The tail of a valve shaft needs a plain bearing, inside the vacuum. Measure from the bottom of its blind seat in the stainless body.

The seat is 12.00 in diameter, and opens into the valve's bore 12.2 from the bottom at the nearest point; nothing may stand out there. The shaft's tail is 7.9 in diameter and ends 0.5 from the bottom; a flat 0.25 deep along it vents the seat. A shoulder of 9.9 follows at 12.3.

The shaft makes quarter turns under 400 N, without grease, at 1e-5 Pa, and is baked at 120 °C. The bearing must stay put by itself. A worn one has to come out again through the open end of the seat, as there is no access from behind. Yearly need: 300.

Running dry in vacuum, after baking, points to PEEK, turned from bar. The outside is 12.05, a press fit of 0.05. That may close the 8.0 bore by as much, so at least 0.05 of play remains on the 7.9 tail at room temperature.

The length of 12 stays out of the valve's bore and leaves 0.3 to the shaft's shoulder, which keeps the bush from wandering out. At the blind end the bore widens to 9.5 for 1.5 mm, so a puller's claws can grip behind it. The remaining 10.5 mm carries 400 / (8 × 10.5) = 4.8 MPa. A small taper on the outside leads it into the seat.

The part in OpenSCAD (millimetres):

```openscad
// Bush.

$fn = 96;

LEAD = 0.4;  // lead-in for the press fit, a side
LEAD_L = 1;  // and along
TIGHT = 0.05;
BUSH_D = 12;
BUSH_L = 12;
TAIL_D = 8;
PULLER_D = 9.5;  // recess at the blind end, for a puller's claws
PULLER_L = 1.5;
eps = 0.01;

r = (BUSH_D + TIGHT) / 2;

module bush() {
    difference() {
        rotate_extrude()
            polygon([
                [TAIL_D / 2, 0],
                [r - LEAD, 0],
                [r, LEAD_L],
                [r, BUSH_L],
                [TAIL_D / 2, BUSH_L]
            ]);
        translate([0, 0, -eps])
            cylinder(d = PULLER_D, h = PULLER_L + eps);
    }
}

bush();
```
